The last pinion in a micro servo turns the output gear and sees the hardest tooth load in the train: 78 mN m with the output jammed. It idles, greased, on a fixed and hardened 1.2 mm pin at up to 370 rpm, and is driven by a wheel 1.3 mm thick with a 2.8 mm bore, fixed at its lower end. With heights from that wheel's underside, where a washer supports the gear, the output gear lies between 1.7 and 4.4 mm (33 teeth, module 0.3, 20 degrees, shifted in by half a module, 6.3 mm away), and the housing's ceiling is at 4.82 mm, in a bore of 4.1 mm; 100,000 pieces a year.

With 33 teeth opposite, the spacing leaves nine here. They carry 78/1.35 = 58 N, or about 240 MPa at the root over the 2.7 mm face, and each works nearly four times as often as a tooth of the output gear. That asks for alloy steel, hobbed soft and then hardened.

Shifting the teeth out by half a module avoids undercutting and leaves 0.5 mm of steel between root and bore. The tips reach 3.54 mm, clear of the housing's bore. The whole length, 4.74 mm, serves as bearing, and leaves 0.08 mm of end float under the ceiling. The bore is 1.23 mm: a little more play than a soft part would need, because hardening moves it. Below, the teeth are reduced to stubs 2.825 mm across, which press into the wheel.

The model, in build123d:

```python
"""Pinion 3."""

import math
from build123d import *

LOBE_CEILING = 23.4
DECK_TOP = 16.1
PIN_D = 1.2
THRUST_H = 0.1
MESHES = [(0.2, 8, 50), (0.3, 9, 33), (0.3, 9, 33), (0.3, 9, 33)]
PRESSURE_ANGLE, SHIFT, TIP_CUT = 20, 0.5, 0.1  # pinions are shifted out and their tips cut back, wheels are shifted in, in modules
BACKLASH, RUNNING_PLAY = 0.005, 0.02  # off each pinion's teeth, and in each bearing; under load the plays add to the backlash
PINIONS = [dict(module=m, teeth=z, shift=SHIFT, backlash=BACKLASH) for m, z, _ in MESHES]
GEAR_PLAY = 0.08
WHEEL_GAP = 0.4
SHIM_T = 0.2
SEAT_D, SEAT_GRIP, LEAD_IN = 2.8, 0.025, 0.1  # a wheel's seat: stubs of the pinion's teeth, which bite as a knurl
STAKE_T = 0.1
WHEEL_T = {1: 0.6, 2: 0.8, 3: 1.3}
GEAR_Z = {n: DECK_TOP + THRUST_H + STAKE_T + sum(WHEEL_T[k] + WHEEL_GAP for k in range(1, n)) + GEAR_PLAY * (n > 2) for n in (1, 2, 3, 4)}
GEAR_TOP = {1: GEAR_Z[3] - SHIM_T - GEAR_PLAY, 2: GEAR_Z[4] - SHIM_T - GEAR_PLAY, 3: LOBE_CEILING - GEAR_PLAY}
PINION_L = {n: GEAR_TOP[n] - GEAR_Z[n] - t for n, t in WHEEL_T.items()}
AXLE_BORE = 1.5
AXLE_D = AXLE_BORE - RUNNING_PLAY
HARD_PLAY = 0.03  # in the hardened pinions, whose bores the quench moves
GEAR_BORE = {1: PIN_D + RUNNING_PLAY, 2: AXLE_D + HARD_PLAY, 3: PIN_D + HARD_PLAY}
LOW = (Align.CENTER, Align.CENTER, Align.MIN)
HIGH = (Align.CENTER, Align.CENTER, Align.MAX)


def tip_diameter(module, teeth, shift, **_):
    return module * (teeth + 2 + 2 * shift - 2 * TIP_CUT * (shift > 0))


def toothed(module, teeth, shift, backlash):
    """The outline of involute teeth, one of them on +x."""
    alpha = math.radians(PRESSURE_ANGLE)
    base, root = module * teeth / 2 * math.cos(alpha), module * (teeth / 2 - 1.25 + shift)
    top, start = tip_diameter(module, teeth, shift) / 2, max(base, root)
    thickness = module * (math.pi / 2 + 2 * shift * math.tan(alpha)) - backlash
    involute = lambda a: math.tan(a) - a
    half = lambda r: thickness / (module * teeth) + involute(alpha) - involute(math.acos(min(base / r, 1)))
    polar = lambda r, a: (r * math.cos(a), r * math.sin(a))
    radii, pitch = [start + (top - start) * f for f in (0, 0.1, 0.3, 0.6, 1)], math.tau / teeth
    edges = []
    for middle in (k * pitch for k in range(teeth)):
        for side in (-1, 1):
            edges.append(Edge.make_spline([polar(r, middle + side * half(r)) for r in radii]))
            if start > root:
                edges.append(Edge.make_line(polar(root, middle + side * half(start)), polar(start, middle + side * half(start))))
        edges.append(Edge.make_three_point_arc(*(polar(top, middle + side * half(top)) for side in (-1, 0, 1))))
        edges.append(Edge.make_three_point_arc(*(polar(root, middle + a) for a in (half(start), pitch / 2, pitch - half(start)))))
    return Face(Wire(edges))


n = 3
tail = 0.0

teeth = Pos(Z=-tail) * toothed(**PINIONS[n])
with BuildPart() as pinion:
    with Locations((0, 0, WHEEL_T[n])):
        Cylinder((SEAT_D + SEAT_GRIP) / 2, WHEEL_T[n] + tail, align=HIGH)
        Cylinder(tip_diameter(**PINIONS[n]) / 2 + LEAD_IN, PINION_L[n], align=LOW)
    chamfer(pinion.edges().group_by(Axis.Z)[0], LEAD_IN)
    extrude(teeth, amount=tail + WHEEL_T[n] + PINION_L[n], dir=(0, 0, 1), mode=Mode.INTERSECT)
    Hole(GEAR_BORE[n] / 2)

result = pinion.part
```
